Two collars hold a track roller's standing shaft to the frame and close its ends: 40,000 a year. x is from the roller's middle, z up from its axis.

- Shaft: 39.95 mm, ending at x = 115.5 mm, with a shoulder at 46.15 mm. From x = 71 mm outward its top is cut to a flat at z = 12.05 mm, which the bolts nip against the frame. Its O-ring, on a 35.2 mm seat with 3.1 mm cord, sits at x = 64 mm.
- Lock wire: 3.5 mm, at x = 109 mm, driven in from above, half in the shaft; outer radius 21.85 mm.
- Frame: pad at z = 12 mm from x = 76 mm outward; M12 bolts from below at x = 93 mm, y = ±39 mm.
- Rotating bush flange: face at x = 46 mm, 45 to 57 mm across; pushes outward with 10 kN.
- Seal: ring bore 59 mm; housing mouth x = 55 mm, 10 mm deep, 77.5 mm across behind a 76.6 mm lip, narrowing at 10° a side.
- Shell recess: 90 mm across, x = 52 to 62 mm.
- Oil plug: 18 mm across, to x = 122 mm; guard it from stones.

Cup, boss and ears make one awkward shape, so it is sand-cast in ductile iron, parted through the axis with 3° of draft and one core.

A 55 mm hub passes inside the seal ring and ends at the shaft's shoulder, where it takes the bush's thrust. Round it lies the seal housing. The 87 mm rim enters the shell's recess with 1.5 mm of gap. The 40 mm bore squeezes the O-ring 23%.

One milled face at z = 12 mm crosses ears and boss, opening the boss into a C through which the wire enters. A 35 mm slot, 3 mm deep, removes the thin edges this leaves on the bore. The wire's groove is 4 mm wide and 43.7 mm across.

The ears are 17 mm thick at their 28 mm washer seats, with 14 mm holes. The boss runs on to x = 124.5 mm, past the plug. A 22 mm gap below the plug leaves two guarding lips.

The part in CadQuery (millimetres):

```python
"""Collar."""

from math import radians, tan
import cadquery as cq

FLANGE_D = 150
SEAL_X, SEAL_GAP = 53.5, 3  # plane of the sealing faces, gap between the housings
HOUSING_D, HOUSING_AT, HOUSING_LIP_D, HOUSING_DEPTH, HOUSING_TAPER = 77.5, 2.2, 76.6, 10, 10
MOUTH_X, RIM_X = SEAL_X - SEAL_GAP / 2, SEAL_X + SEAL_GAP / 2
FLOOR_X = MOUTH_X - HOUSING_DEPTH
BUSH_FLANGE_T = 4
END_PLAY = 0.3  # with the collars on the shaft's shoulders
SHAFT_X = 115.5
COLLAR_BORE = 40
FLAT_H, FLAT_X, FLAT_R = 12, 71, 4  # the flats bear on the track frame, which keeps the shaft from turning
SHOULDER_X = FLOOR_X + BUSH_FLANGE_T + END_PLAY / 2  # sets end play and seal gap
WIRE_D = 3.5
WIRE_X = 109
LOCK_PLAY = 0.2
LOCK_W, LOCK_DEPTH = 4, 1.85
COLLAR_LOCK_X = WIRE_X - WIRE_D / 2 - LOCK_PLAY + LOCK_W / 2
HOLE_X, HOLE_Y, HOLE_D = 93, 39, 14
EAR_X0, EAR_X1, EAR_Y, EAR_R, EAR_T = 73, 110.5, 57, 7.5, 17
BOSS_D, COLLAR_X, SLOT_W, BLEND_R = 56, 124.5, 35, 4
LIP_GAP = 22  # parts the two lips under the plug
SLOT_DEPTH, SLOT_R = 3, 5  # takes the feather edges off the bore
CUP_D, CUP_X, BACK_X, CORED_D, HUB_D = 87, 66, 77, 71.5, 55
SPOT_D, SPOT_DEPTH = 28, 2  # seats for the bolts' washers, with room for a socket
DRAFT, CAST_STOCK = 3, 2


def section(outline):
    """The closed outline as a sketch, with its corners rounded."""
    profile = cq.Workplane("XY").moveTo(*outline[0][:2])
    for before, (x, y, r), after in zip(outline, outline[1:], outline[2:] + outline[:1]):
        if r == 0:
            profile = profile.lineTo(x, y)
            continue
        corner = cq.Vector(x, y)
        back = (cq.Vector(*before[:2]) - corner).normalized()
        ahead = (cq.Vector(*after[:2]) - corner).normalized()
        reach = r / tan(back.getAngle(ahead) / 2)
        start, end = corner + back * reach, corner + ahead * reach
        profile = profile.lineTo(start.x, start.y).tangentArcPoint((end.x, end.y), relative=False)
    return profile.close()


def housing(face, way):
    """Seal housing from its mouth inward: retaining lip, then the taper that squeezes the load ring."""
    small = HOUSING_D / 2 - (HOUSING_DEPTH - HOUSING_AT) * tan(radians(HOUSING_TAPER))
    return [(face, HOUSING_LIP_D / 2, 0.5), (face + way * 0.8, HOUSING_LIP_D / 2, 0.5),
            (face + way * HOUSING_AT, HOUSING_D / 2, 2), (face + way * HOUSING_DEPTH, small, 1)]


def flat_cutter(height):
    """All that lies above a mounting face, out from a rounded step."""
    return (
        cq.Workplane("XY", origin=(FLAT_X, 0, height))
        .box(COLLAR_X, FLANGE_D, FLANGE_D, centered=(False, True, False))
        .edges("<X and <Z")
        .fillet(FLAT_R)
    )


CAST_CUP_R, CAST_END_X, CUP_FLOOR_X = CUP_D / 2 + CAST_STOCK, COLLAR_X + CAST_STOCK, RIM_X + HOUSING_DEPTH
EAR_UNDER = FLAT_H - EAR_T
COLLAR_RIM = [(RIM_X, CUP_D / 2, 1), (CUP_X, CUP_D / 2, 0), (CUP_X + 3, CUP_D / 2 + 3, 0)]
COLLAR_INSIDE = [(SHOULDER_X, COLLAR_BORE / 2 + 1, 0), (SHOULDER_X + 3, COLLAR_BORE / 2, 0), (COLLAR_X, COLLAR_BORE / 2, 0)]
CORED_FLOOR = [(CUP_FLOOR_X + 1, CORED_D / 2, 2), (CUP_FLOOR_X + 1, HUB_D / 2, 2)]
COLLAR_TIP = [(COLLAR_X, BOSS_D / 2 - 1, 0), (COLLAR_X - 2, BOSS_D / 2 + 1, 0)]


def collar_casting():
    """Cup, boss and ears as they leave the sand, parted through the axis, before coring."""
    top, under, boss = FLAT_H + CAST_STOCK, EAR_UNDER - SPOT_DEPTH, BOSS_D / 2

    # fillets from the boss to the ears' ends and undersides
    web = cq.Workplane("YZ", origin=(EAR_X0, 0, 0))
    blend = (
        web.circle(boss - 0.5)
        .extrude(COLLAR_X - EAR_X0)
        .union(web.center(0, (top + under) / 2).rect(2 * EAR_Y, top - under).extrude(COLLAR_X - EAR_X0))
        .edges("|X")
        .filter(lambda e: abs(e.Center().z - under) < 0.01 and abs(e.Center().y) < boss)
        .fillet(BLEND_R + 1)
    )
    blend = blend.intersect(
        section([(EAR_X0, 0, 0), (EAR_X0, boss + 2 * BLEND_R, 0), (EAR_X1 - 0.5, boss + 2 * BLEND_R, 0),
                 (EAR_X1 + 0.5, boss - 0.1, BLEND_R), (COLLAR_X, boss - 0.1, 0), (COLLAR_X, 0, 0)])
        .revolve(360, (0, 0, 0), (1, 0, 0))
    )

    spread = FLAT_H * tan(radians(DRAFT))
    plan = (
        cq.Sketch()
        .rect(EAR_X1 - EAR_X0 + 2 * spread, 2 * (EAR_Y + spread))
        .vertices()
        .fillet(EAR_R + spread)
    )
    parting = cq.Workplane("XY", origin=((EAR_X0 + EAR_X1) / 2, 0, 0))
    ears = (
        parting.placeSketch(plan)
        .extrude(top, taper=DRAFT)
        .union(parting.placeSketch(plan).extrude(-under, taper=DRAFT).mirror("XY"))
        .faces("<Z")
        .edges()
        .fillet(2.5)
    )

    cup = section([(RIM_X - CAST_STOCK - 7, 0, 0), (RIM_X - CAST_STOCK, CAST_CUP_R, 1.5), (BACK_X, CAST_CUP_R, 3),
                   (BACK_X + 2, boss, BLEND_R), (CAST_END_X, boss, 1.5), (CAST_END_X + 2, 0, 0)])
    return ears.union(blend).union(cup.revolve(360, (0, 0, 0), (1, 0, 0)))


# hub, whose end takes the side thrust
hub = cq.Workplane("YZ", origin=(SHOULDER_X, 0, 0)).circle(HUB_D / 2).extrude(CUP_X - SHOULDER_X)
collar = collar_casting().union(hub)

for outline in (
    [(0, CORED_D / 2, 0), *CORED_FLOOR, (0, HUB_D / 2, 0)],
    [(0, CUP_D, 0), *COLLAR_RIM[::-1], *housing(RIM_X, 1), (CUP_FLOOR_X, CORED_D / 2 - 1, 0), (0, CORED_D / 2 - 1, 0)],
    [(0, 0, 0), *COLLAR_INSIDE, *COLLAR_TIP, (2 * COLLAR_X, BOSS_D, 0), (2 * COLLAR_X, 0, 0)],
):
    collar = collar.cut(section(outline).revolve(360, (0, 0, 0), (1, 0, 0)))

lock_groove = (
    cq.Workplane("YZ", origin=(COLLAR_LOCK_X - LOCK_W / 2, 0, 0))
    .circle(COLLAR_BORE / 2 + LOCK_DEPTH)
    .extrude(LOCK_W)
)
slot = (
    cq.Workplane("XY", origin=(FLAT_X + 1, 0, FLAT_H - SLOT_DEPTH))
    .box(COLLAR_X, SLOT_W, BOSS_D, centered=(False, True, False))
    .edges("|Z")
    .fillet(SLOT_R)
)
lip_gap = (
    cq.Workplane("XY", origin=(SHAFT_X, 0, -BOSS_D))
    .box(COLLAR_X, LIP_GAP, BOSS_D, centered=(False, True, False))
    .edges("|Z")
    .fillet(SLOT_R)
)
collar = collar.cut(lock_groove).cut(flat_cutter(FLAT_H)).cut(slot).cut(lip_gap)

bolts = cq.Workplane("XY", origin=(0, 0, EAR_UNDER)).pushPoints([(HOLE_X, -HOLE_Y), (HOLE_X, HOLE_Y)])
collar = (
    collar.cut(bolts.circle(HOLE_D / 2).extrude(FLANGE_D, both=True))
    .cut(bolts.circle(SPOT_D / 2).extrude(-BOSS_D))
)

result = collar
```
